At the end of every control wire on a small glider sits a link that pins the wire to a lever. The wire is 1.2 mm steel with 8.5 mm of M1.2 x 0.25 thread. The lever is a plate 2.2 mm thick with a 2.0 mm hole, whose centre is 2.6 mm from the plate's edge. The link must turn freely on the lever by 20 degrees each way, carry 14 N in push and pull, and never come off in flight, yet a pilot should free it with a fingernail. It also sets the surface's neutral, by 2 mm each way. Three go into each glider: 30,000 a year.

Pin, fork and lock can be one piece if the material bends and springs, so this is nylon, injection moulded with the fork open 15 degrees and tapped afterwards.

The barrel is 3.4 mm across, tapped 7.5 mm deep. With 5.5 mm engaged at neutral, the wire can go 2 mm in or out. At the outer end 3.5 mm still hold, and 14 N shears the thread at about 2 MPa.

Cheeks 1.2 mm thick stand 2.6 mm apart, leaving 0.2 mm a side at the lever. The 1.8 mm pin grows from one cheek. Its neck of 1.2 mm passes the other, and a 1.9 mm head snaps behind it. That cheek is slit 7 mm back from the pin into two fingers, each of which springs 0.3 mm at about 2% strain. A fingernail in the slit opens them.

CAD program (CadQuery, mm):

```python
"""Clevis. Its pin lies along y through the origin. It is moulded open, tapped, and snapped shut once it is on the horn."""

import cadquery as cq

RIGHT, LEFT = 1, -1
PLAY = 0.1  # a side, where one moulding slides into another
GLUE = 0.05  # clearance round the pin's neck, a side, and between its head and the cheek
HORN_T = 2.2
PIN_D = 1.8
ROD_D = 1.2
ROD_PITCH = 0.25
CLEVIS = dict(fork=13.5, root=2, length=21.5, height=4.4, gap=HORN_T + 4 * PLAY, cheek=1.2, barrel=3.4, tapped=7.5, drilled=8.5, splay=15)
CLEVIS_SNAP = dict(neck=1.2, head=1.9, head_l=0.9, slit=(7, 0.8))  # the pin's head clicks through the far cheek, which is slit from its tip into two springy fingers

CLEVIS_W = CLEVIS["gap"] + 2 * CLEVIS["cheek"]
CLEVIS_HOLE = CLEVIS_SNAP["neck"] + 2 * GLUE


def clevis_cheek(side):
    r, start = CLEVIS["height"] / 2, CLEVIS["root"] / 2 - CLEVIS["fork"]
    middle = side * (CLEVIS["gap"] + CLEVIS["cheek"]) / 2
    return (
        cq.Workplane("XY", origin=(start, middle, 0))
        .box(r - start, CLEVIS["cheek"], CLEVIS["height"], centered=(False, True, True))
        .edges("|Y and >X")
        .fillet(r - PLAY)
    )


def clevis_pin_cheek():
    """The cheek that carries the pin, whose neck lies in the other cheek and whose head stands behind it."""
    half, behind = CLEVIS["gap"] / 2, CLEVIS_W / 2 + GLUE
    head = (
        cq.Workplane("ZX", origin=(0, behind, 0))
        .circle(CLEVIS_SNAP["head"] / 2)
        .extrude(CLEVIS_SNAP["head_l"])
        .faces(">Y")
        .edges()
        .chamfer(0.5)
    )
    neck = cq.Workplane("ZX").circle(CLEVIS_SNAP["neck"] / 2).extrude(behind)
    pin = cq.Workplane("ZX", origin=(0, -half, 0)).circle(PIN_D / 2).extrude(2 * half - PLAY)
    return clevis_cheek(LEFT).union(pin).union(neck).union(head)


def clevis_thread(body):
    for d, depth in ((ROD_D, CLEVIS["tapped"]), (ROD_D - ROD_PITCH, CLEVIS["drilled"])):  # M1.2
        body = body.cut(cq.Workplane("YZ", origin=(-CLEVIS["length"], 0, 0)).circle(d / 2).extrude(depth))
    return body


moulded = False

root = CLEVIS["root"] - CLEVIS["fork"]
pin_cheek = clevis_pin_cheek()
if moulded:
    pin_cheek = pin_cheek.rotate((root, -CLEVIS_W / 2, 0), (root, -CLEVIS_W / 2, -1), CLEVIS["splay"])

barrel = (
    cq.Workplane("YZ", origin=(-CLEVIS["length"], 0, 0))
    .circle(CLEVIS["barrel"] / 2)
    .extrude(CLEVIS["length"] + root - 0.5)
    .faces("<X")
    .edges()
    .chamfer(0.3)
)
fork_root = (
    cq.Workplane("XY", origin=(-CLEVIS["fork"], 0, 0))
    .box(CLEVIS["root"], CLEVIS_W, CLEVIS["height"], centered=(False, True, True))
    .edges("|Y and <X")
    .fillet(0.5)
)
hole = cq.Workplane("ZX").circle(CLEVIS_HOLE / 2).extrude(5)
slit = cq.Workplane("XY", origin=(-CLEVIS_SNAP["slit"][0], 0, 0)).box(
    CLEVIS_SNAP["slit"][0] + CLEVIS["height"], 5, CLEVIS_SNAP["slit"][1], centered=(False, False, True)
)

clevis = barrel.union(fork_root).union(clevis_cheek(RIGHT)).cut(hole).cut(slit).union(pin_cheek)
if not moulded:
    clevis = clevis_thread(clevis)

result = clevis
```
